The rear end of a small pump's motor needs a closed housing that also carries the shaft's rear bearing. Behind the aluminium hub's rear face, which has a centring bore of 74 mm, 2.5 mm deep, and three tapped M4 holes at 43 mm radius, one of them at the top, come the motor winding, 66 mm across and up to 4.5 mm back, with its leads leaving downward in a bundle 11 mm wide between 0.5 and 4.5 mm; then a balance weight that sweeps 31.5 mm radius from 10.5 to 28 mm; then the bearing, 28 mm outside, from 35 to 43 mm, with a wave washer 1.4 mm high behind it that presses with 40 N. The steel shaft is held lengthwise by a bearing 77 mm ahead of the same face, the parts warm up by about 50 K, the rear bearing's outer ring must not turn, and two cable clips have to be fixed on the outside at the back; we build 3,000 pumps a year with one each.

The bearing has to run true to the hub, yet slide lengthwise. Aluminium outgrows the steel shaft by about 112 × 0.000011 × 50 = 0.06 mm between the bearings.

At 3,000 a year I die cast the bell in A380, with 1° of draft inside and walls mostly 3 to 4 mm thick. The 73.98 mm pilot and the 28 mm bearing seat both open to the front, so one holding on the lathe can cut them true to each other. The pilot is 2 mm long, so the faces meet before it bottoms.

The seat is a sliding fit, 44.4 mm deep from the hub's face, which leaves the washer its 1.4 mm. A groove of 30.5 mm holds a 1.5 mm O-ring that grips the outer ring and keeps it from turning.

The room inside clears the weight by about 2.5 mm. A notch 12 mm wide lets the leads out. Three ears take M4 screws, and two cast posts at the rear are tapped M4 for the clips.

CAD program (build123d, mm):

```python
"""End bell. z runs back from the hub's rear face, along the shaft; y is up."""

import math
from functools import cache
from build123d import *

UP = (Align.CENTER, Align.CENTER, Align.MIN)
DOWN = (Align.CENTER, Align.CENTER, Align.MAX)
CUT = Mode.SUBTRACT
DRAFT = 1
LEAD = 0.5


def circle_of(radius, count, start=0):
    return [(radius * math.cos(a), radius * math.sin(a)) for k in range(count) for a in [math.radians(start + 360 * k / count)]]


def slope(degrees):
    return math.tan(math.radians(degrees))


FACE_X = 83
B3203 = (17, 40, 17.5, 24)
B6001 = (12, 28, 8, 17.1)
CREEP_GROOVE = (30.5, 2)
FRAME_L = 102
STOCK = 1
HUB_L = 69.5
HUB_T = 10
HUB_SHOULDER = 2.5
PILOT_D, PILOT_H, PILOT_FIT, BELL_D, BELL_BORE, BELL_WALL, BELL_BOSS, BELL_EAR, BELL_EAR_T, BELL_NOTCH = 74, 2, 0.02, 77, 69, 3, 35, 10, 4, (12, 5)
BELL_SCREWS = circle_of(43, 3, 90)
BELL_POSTS, BELL_POST_D, BELL_POST_TAP = circle_of(27, 3, 90)[:2], 8, 7.5  # for the clips of the meter lead and the mains lead
SPACER_T = 2
NUT_H = 5
WEIGHT_T = 17.5
SLEEVE_L = 31
WAVE_H = 1.4
HUB_X = FACE_X + FRAME_L
NOSE_X = HUB_X - HUB_L
MAIN_X = NOSE_X + HUB_SHOULDER
PLATE_X = MAIN_X + B3203[2]
WEIGHT_X = PLATE_X + 2 * SPACER_T
SLEEVE_X = WEIGHT_X + 2 * WEIGHT_T
NUT_X = SLEEVE_X + SLEEVE_L + WEIGHT_T
REAR_X = NUT_X + NUT_H + 2
CASE_X = HUB_X + HUB_T
BELL_H = REAR_X - 1 - CASE_X
BELL_SEAT = REAR_X + B6001[2] + WAVE_H - CASE_X
BELL_END = BELL_SEAT + BELL_WALL
CREEP_Z = REAR_X + B6001[2] / 2 - CASE_X


def turned(profile):
    """A solid of revolution about z, from (diameter, z) points."""
    with BuildPart() as solid:
        with BuildSketch(Plane.XZ):
            Polygon(*[(d / 2, z) for d, z in profile], align=None)
        revolve(axis=Axis.Z)
    return solid.part


def ring(inner, outer, z0, z1):
    return turned([(inner, z0), (outer, z0), (outer, z1), (inner, z1)])


def tapped(d, pitch, depth, spare=2):
    """A blind tapped hole, down from z = 0."""
    core = d - pitch
    return turned([(0, 0), (d, 0), (d, -depth), (core, -depth), (core, -depth - spare), (0, -depth - spare - core / 2 * slope(20))])


def drafted(section, amount, angle):
    """A sketch extruded with draft; a positive angle narrows it as it goes."""
    prisms = []
    for face in section.faces():
        plane = Plane(face)
        prism = Solid.extrude(face, plane.z_dir * amount)
        sides = prism.faces().filter_by(lambda f: abs(f.normal_at().dot(plane.z_dir)) < 0.5)
        prisms.append(prism.draft(sides, plane, angle if amount > 0 else -angle))
    return prisms


def at_z(points, z, down=False):
    return [Pos(x, y, z) * Rot(180 * down, 0, 0) for x, y in points]


def inside_corners(section):
    return [v for v in section.vertices() if sum(section.face().is_inside(Vector(v) + Vector(*p)) for p in circle_of(0.5, 24, 4)) > 13]


def bell_room():
    seat, shrink = B6001[1], 2 * BELL_H * slope(DRAFT)
    return turned([(0, -PILOT_H), (BELL_BORE, -PILOT_H), (BELL_BORE - shrink, BELL_H - 3), (BELL_BORE - shrink - 6, BELL_H),
                   (seat - 0.4, BELL_H), (seat - 1.5, BELL_SEAT), (0, BELL_SEAT)])


@cache
def bell_casting():
    top, skin = BELL_H + BELL_WALL, STOCK / 2
    with BuildSketch(Plane.XY.offset(-skin)) as foot:
        Circle(BELL_D / 2 + 0.5)
        for x, y in BELL_SCREWS:
            SlotCenterPoint((0.8 * x, 0.8 * y), (x, y), BELL_EAR)
        fillet(inside_corners(foot), 2)
    with BuildPart() as casting:
        add(drafted(foot.sketch, BELL_EAR_T + skin, 2 * DRAFT))
        add(turned([(0, -PILOT_H), (PILOT_D + 0.8, -PILOT_H), (PILOT_D + 1, -skin), (BELL_D, -skin), (BELL_D - 2, top - 4), (BELL_D - 10, top),
                    (BELL_BOSS + 1, top), (BELL_BOSS, BELL_END), (0, BELL_END)]))
        with Locations(*at_z(BELL_POSTS, top)):
            Cone(BELL_POST_D / 2 + 0.5, BELL_POST_D / 2, BELL_END - top, align=UP)
        fillet([e for e in casting.edges().filter_by(GeomType.CIRCLE).filter_by_position(Axis.Z, top - 0.1, top + 0.1) if 2 * e.radius < BELL_BOSS + 2], 1)
        add(bell_room(), mode=CUT)
    return casting.part


BELL_PILOT = [(PILOT_D - PILOT_FIT - 0.6, -PILOT_H), (PILOT_D - PILOT_FIT, 0.3 - PILOT_H), (PILOT_D - PILOT_FIT, 0)]
BELL_BEARING = [(B6001[1] + 2 * LEAD, BELL_H), (B6001[1], BELL_H + LEAD), (B6001[1], BELL_SEAT)]

with BuildPart() as bell:
    add(bell_casting())
    add([turned([*BELL_PILOT, (120, 0), (120, -PILOT_H)]), turned([(0, BELL_H), *BELL_BEARING, (0, BELL_SEAT)])], mode=CUT)
    add(ring(0, CREEP_GROOVE[0], CREEP_Z - CREEP_GROOVE[1] / 2, CREEP_Z + CREEP_GROOVE[1] / 2), mode=CUT)
    with Locations(*at_z(BELL_SCREWS, BELL_EAR_T)):
        Hole(4.5 / 2, BELL_EAR_T)
    with Locations((0, -BELL_D / 2, BELL_NOTCH[1])):
        Box(BELL_NOTCH[0], 16, BELL_NOTCH[1] + PILOT_H, align=DOWN, mode=CUT)  # for the motor's leads
    with Locations(*at_z(BELL_POSTS, BELL_END)):
        add(tapped(4, 0.7, BELL_POST_TAP), mode=CUT)

result = bell.part
```
